Ten a year, for use indoors: the boom of a drone's contact arm. It joins the drive at its root to a measuring head, and it should be light.

All lengths are from the root end. The root stands in 16.2 mm bores, with an M4 bolt crossing sideways at 6 mm. At the far end a collar with a 16.2 mm bore is bonded on. A 13.9 mm plug reaches 83 mm into the tube, and its shoulder stops on the tube's end at 327 mm. Shoulder screws of 4 mm cross vertically at 290 and 319 mm.

Raised, the boom passes between two propellers whose tips are 36 mm apart. A 3 mm sensor cable is tied along its top. Bending at the root is 2.1 N m, and students carry the craft by this piece.

The bores and the plug ask for 16 mm outside and 14 mm inside, a stock size that also leaves 10 mm to each propeller. I choose 6061-T6: it takes cross bolts without splintering, and 2.1 N m over 166 mm³ is only 13 MPa. The tube weighs about 40 g.

It is sawn to 327 mm and drilled in a jig: 4.3 mm for the root bolt, and two holes of 4.1 mm for the shoulder screws, close enough to hold the head without rattle.

Nine more cross holes of 5 mm, 24 mm apart, lighten the middle, though only by about 1 g. They are turned 35° from the top, so the cable lies beside their mouths and not over them. Hands meet these edges as well, so each mouth is countersunk at 90° to 6.6 mm across. This breaks the edge by 0.8 mm in line with the tube, where 0.2 mm of the wall stays whole, and by 0.3 mm at the mouth's sides, where the round wall falls away. A countersink of 0.5 mm would break the sides by just 0.07 mm, which is still sharp to a hand. Black anodising finishes the surface.

The part in OpenSCAD (millimetres):

```openscad
// Arm tube. The solid's root end is at z = 0, and +X is its top.
// The places along the arm below count from the arm's pivot, 46 mm before the root end: take off TUBE_START to get lengths from the root end.

$fn = 96;
eps = 0.01;

M4_CLEAR = 4.3;
TUBE_D = 16;
TUBE_WALL = 1;
TUBE_START = 46;
TUBE_END = 373;
TUBE_HOLE_D = 5;
TUBE_HOLE_START = 126;
TUBE_HOLE_PITCH = 24;
TUBE_HOLES = 9;
TUBE_HOLE_TURN = -35;
TUBE_HOLE_BREAK = 0.8;  // countersink at the mouths of the open holes, in line with the tube; it breaks their sides by 0.3
SHOE_BOLT_Z = 52;
COLLAR_BOLT_Z = 336;
PLUG_BOLT_Z = 365;
PLUG_BOLT_D = 4;
PLUG_BOLT_HOLE = PLUG_BOLT_D + 0.1;

// Place along the arm and turn about it of a cross hole.
module across(z, turn) {
    translate([0, 0, z - TUBE_START])
        rotate([0, 0, turn])
            rotate([0, 90, 0])
                children();
}

module bolt_hole(d) {
    cylinder(h = TUBE_D + 2 * eps, d = d, center = true);
}

// Lightening hole, countersunk at both mouths, where a hand or the cable meets them.
module lightening_hole() {
    r = TUBE_HOLE_D / 2;
    mouth_r = r + TUBE_HOLE_BREAK + eps;
    end = TUBE_D / 2 + eps;
    neck = TUBE_D / 2 - TUBE_HOLE_BREAK;
    rotate_extrude()
        polygon([
            [0, -end], [mouth_r, -end], [r, -neck],
            [r, neck], [mouth_r, end], [0, end]
        ]);
}

module tube() {
    difference() {
        cylinder(h = TUBE_END - TUBE_START, d = TUBE_D);
        translate([0, 0, -eps])
            cylinder(h = TUBE_END - TUBE_START + 2 * eps, r = TUBE_D / 2 - TUBE_WALL);
        across(SHOE_BOLT_Z, 90)
            bolt_hole(M4_CLEAR);
        for (k = [0 : TUBE_HOLES - 1])
            across(TUBE_HOLE_START + k * TUBE_HOLE_PITCH, TUBE_HOLE_TURN)
                lightening_hole();
        for (z = [COLLAR_BOLT_Z, PLUG_BOLT_Z])
            across(z, 0)
                bolt_hole(PLUG_BOLT_HOLE);
    }
}

tube();
```
